When a rider changes the code of a cable lock, a hand-turned collar must push the stack of locking rings 2.3 mm along its tube, against a spring of 8 to 11 N, and stay there when let go. This piece turns the collar's quarter turn into that stroke. It slides on an 11.75 mm tube, guided by a keyway 2.5 mm wide whose floor is 4.8 mm from the axis, opposite the lock's teeth. The teeth are 4 mm wide and reach 7.9 mm. The datum is the face against the last locking ring. The collar's web lies at 4.5 mm, and its hollow narrows from 17.7 to 17.3 mm. In it hang two riders, each 16° wide, centred at 45° and 225° from the teeth, with their undersides at 1.7 mm. With the lock shut, a 1 kN pull must pass to the web and not to the riders. The lock is unsealed; 100,000 a year.

Both jobs, lifting and bearing, can be done on one face, so the ring is a zinc casting with every ramp open along the pull.

A base 1.5 mm thick and 17.2 mm across carries two ramps. Each rises 2.5 mm over a length of 6 mm and ends in a flat. The riders start 0.2 mm clear, so the stroke is 2.3 mm. On the flats the spring has no slope to turn the collar back.

Two posts, each spanning 72°, stand 3 mm above the base and meet the collar's web. They carry the pull while the riders hang free. The teeth pull on one side only, so nearly all the load falls on the post that their passage splits. Over the 8.8 mm² left of its top, 1 kN gives some 114 MPa, about half the yield strength of casting zinc. Their sides also stop the riders at both ends of the quarter turn.

A key 2.25 mm wide runs in the keyway. The passage for the teeth is 5.2 mm wide and cuts right through the rim.

CAD program (FreeCAD, mm):

```python
"""Cam ring."""

import math

import FreeCAD as App
import Part
from FreeCAD import Vector

PLAY, RING_BORE = 0.25, 12  # running fits, and the bore of all that goes over the tube
PASSAGE_W = 5.2
STROKE, RESET_TURN = 2.3, 90
CAM_D, CAM_T, CAM_POST, RAMP_L = 17.2, 1.5, 3, 6
KEYWAY_W = 2.5
KEYWAY_FLOOR = 4.8
RIDER_ARC, RIDER_GAP = 16, 0.2  # at rest the riders hang free, and the posts carry the pull
DRAFT = 1.2

ORIGIN, X_AXIS, Z_AXIS = Vector(0, 0, 0), Vector(1, 0, 0), Vector(0, 0, 1)

height = CAM_T + CAM_POST
inset = height * math.tan(math.radians(DRAFT))


def prism(points, direction):
    """Extrude the closed polygon through the points."""
    return Part.Face(Part.makePolygon(points + points[:1])).extrude(direction)


def drafted_block(x_min, x_max, width, d):
    """Block of full height, centred on y = 0, whose sides lean in by d at the top."""
    w = width / 2
    wedge = Part.makeWedge(
        x_min, 0, -w, -w + d, x_min + d,
        x_max, height, w, w - d, x_max - d,
    )
    return wedge.rotated(ORIGIN, X_AXIS, 90)


# The base is oversize, the drafted outside trims it
base = Part.makeCylinder(CAM_D, CAM_T)

# Two ramps that end in flats
ramp_top = CAM_T + RIDER_GAP + STROKE
ramp = prism(
    [
        Vector(RAMP_L / 2, 0, CAM_T),
        Vector(-RAMP_L / 2, 0, ramp_top),
        Vector(-CAM_D / 2, 0, ramp_top),
        Vector(-CAM_D / 2, 0, CAM_T),
    ],
    Vector(0, CAM_D / 2, 0),
)
cam = base.fuse(ramp).fuse(ramp.rotated(ORIGIN, Z_AXIS, 180))

# Two posts stop the collar both ways
half_arc = math.radians(180 - RESET_TURN - RIDER_ARC - 2) / 2
post_x, post_y = CAM_D * math.cos(half_arc), CAM_D * math.sin(half_arc)
post = prism(
    [
        Vector(0, 0, CAM_T),
        Vector(post_x, -post_y, CAM_T),
        Vector(post_x, post_y, CAM_T),
    ],
    Vector(0, 0, CAM_POST),
)
cam = cam.fuse(post).fuse(post.rotated(ORIGIN, Z_AXIS, 180))

cam = cam.common(Part.makeCone(CAM_D / 2, CAM_D / 2 - inset, height))

# The opening that goes over the tube and the teeth, with a key on the far side
key_x = -KEYWAY_FLOOR - 0.2
key = drafted_block(key_x - RING_BORE, key_x, KEYWAY_W - PLAY, inset)
passage = drafted_block(0, CAM_D, PASSAGE_W, -inset)
bore = Part.makeCone(RING_BORE / 2, RING_BORE / 2 + inset, height)
opening = bore.cut(key).fuse(passage)

result = cam.cut(opening).removeSplitter()
Part.show(result)
```
